The tool of a robot is raised and lowered by a toothed bar beside its shaft, 1,000 a year. Heights are from the bar's lower end, which stands in a 15.56 mm wide slot and is held by one M8 screw from below. A hardened pinion, module 1, 28 teeth and 16 mm wide, drives it with up to 380 N at speeds to 2.3 m/s. Over the travel the pinion meets the bar between 123 and 338 mm. Exactly opposite, a roller 11 mm wide presses on the bar's back with 427 N. Springs press it, and a stop stands 0.2 mm behind it where the mesh is tightest. A bronze guide with a 15.56 mm slot, reaching 29 mm above and below the pinion, keeps the bar from twisting. The bar passes a 19 mm square hole in a cover. Grease reaches it from the pinion, three shifts a day, and the mesh must have no play.

The roller's springs keep the mesh free of play even over a wavy back. But wherever the bar is thinner, the roller's stop stands farther off, and a crash parts the teeth by so much more. The back must therefore be parallel to the teeth. So the bar is sawn from C45, its toothed side and teeth are milled in one clamping, it is hardened and straightened, and back, flanks and foot are ground afterwards. The teeth themselves are not ground, so the bar lies on its toothed side while the back is ground parallel to them.

It is 15.5 mm square, which gives 0.06 mm of play in the guide and passes the cover with 1.75 mm on each side. The teeth run across the full width, nearly as wide as the pinion. They start about 100 mm above the foot, below the lowest point that the pinion reaches, so the foot keeps its full depth for its slot and the M8 thread, 14 mm deep.

The back's two long edges have 2 mm bevels, leaving an 11.5 mm flat for the 11 mm roller. The whole bar is 432 mm long. A phosphate coat holds grease.

The model, in CadQuery:

```python
"""Rack. The teeth face -x. The bar's lower end is at z = 428, so a height in the brief is z - 428. Back, flanks and foot are ground true after hardening."""

import math
import cadquery as cq

RACK_W = 15.5
RACK_Z = 428
RACK_TOP = 860
MODULE = 1
PINION_Z = 573
PITCH = {8: 1.25}


def core_size(d, depth):
    """Diameter and full depth of what the drill leaves."""
    return round(d - PITCH[d] + 0.001, 1), depth + 2 * PITCH[d]


def tapped(d, depth):
    """What the drill and tap take away, upwards from the foot."""
    core_d, core_depth = core_size(d, depth)
    point = core_d / 2 * math.tan(math.radians(20))
    return (
        cq.Workplane("XZ", origin=(0, 0, RACK_Z))
        .polyline([
            (0, 0),
            (d / 2, 0),
            (d / 2, depth),
            (core_d / 2, depth),
            (core_d / 2, core_depth),
            (0, core_depth + point),
        ])
        .close()
        .revolve(360, (0, 0, 0), (0, 1, 0))
    )


PRESSURE, RACK_BEVEL = math.radians(20), 2
RACK_GAPS = [PINION_Z + k * math.pi * MODULE for k in range(-14, 91)]

pitch_x, slope = MODULE - RACK_W / 2, math.tan(PRESSURE)
root_x, outer_x = pitch_x + 1.25 * MODULE, pitch_x - 1.2 * MODULE


def half(x):
    return math.pi * MODULE / 4 + (pitch_x - x) * slope


gaps = []
for z in RACK_GAPS:
    gaps += [
        (outer_x, z - half(outer_x)),
        (root_x, z - half(root_x)),
        (root_x, z + half(root_x)),
        (outer_x, z + half(outer_x)),
    ]

teeth = (
    cq.Workplane("XZ")
    .polyline([(-RACK_W, RACK_GAPS[-1]), (-RACK_W, RACK_GAPS[0]), *gaps])
    .close()
    .extrude(RACK_W, both=True)
)

result = (
    cq.Workplane("XY", origin=(0, 0, RACK_Z))
    .rect(RACK_W, RACK_W)
    .extrude(RACK_TOP - RACK_Z)
    .edges("|Z and >X")
    .chamfer(RACK_BEVEL)
    .cut(teeth)
    .cut(tapped(8, 14))
)
```
